The hollow arm of a robot is open at both ends, where its casting core came out and where cables are fed in. Design the cover for these mouths. Each mouth is 68 mm wide and 46 mm high with 10 mm corners, in the middle of a machined face of about 110 × 80 mm. The face has four M4 threads, 7.5 mm deep, at ±39 mm across and ±31 mm up from the mouth's centre.

The cover keeps dust and fingers out and takes the odd knock when the arm is shipped. It comes off whenever the cables are changed. Dry indoor use. 2,000 a year, for 1,000 robots.

With a flat face and four threads given, a flat plate does the job. I cut it by laser from 2 mm DC01 steel. Aluminium would save about 70 g, but steel sheet dents less when the arm is dropped against a crate.

The plate is 92 × 76 mm. It overlaps the mouth by 12 mm at the sides and 15 mm above and below, and stays inside the machined face all round, so no edge overhangs to be caught. The screw holes are 4.5 mm and lie 7 mm from both edges, which leaves 4.75 mm of sheet beside them. The corners are rounded to 6 mm. There is no lip or bend, so the cover fits either end and either way up.

The rim stands 2 mm proud of the arm's face, and a hand meets it whenever the cables are changed. Left sharp from the laser, it can cut a finger, so the outline is broken by 0.4 mm on both sides of the sheet.

The model, in CadQuery:

```python
"""End cover."""

import cadquery as cq

EDGE_BREAK = 0.4  # on cut edges that a hand meets
SHEET = 2
END_COVER = (92, 76)
CLEAR = {3: 3.4, 4: 4.5, 5: 5.5, 6: 6.6, 8: 9, 10: 11}


def corners(x, y):
    return [(a * x, b * y) for a, b in ((1, 1), (-1, 1), (-1, -1), (1, -1))]


END_BOLTS = corners(39, 31)

cover = (
    cq.Workplane("XY")
    .box(*END_COVER, SHEET, centered=(True, True, False))
    .edges("|Z")
    .fillet(6)
    # The outline is broken on both sides of the sheet
    .faces("|Z")
    .edges()
    .chamfer(EDGE_BREAK)
    .faces(">Z")
    .workplane(origin=(0, 0, SHEET))
    .pushPoints(END_BOLTS)
    .hole(CLEAR[4])
)

result = cover
```
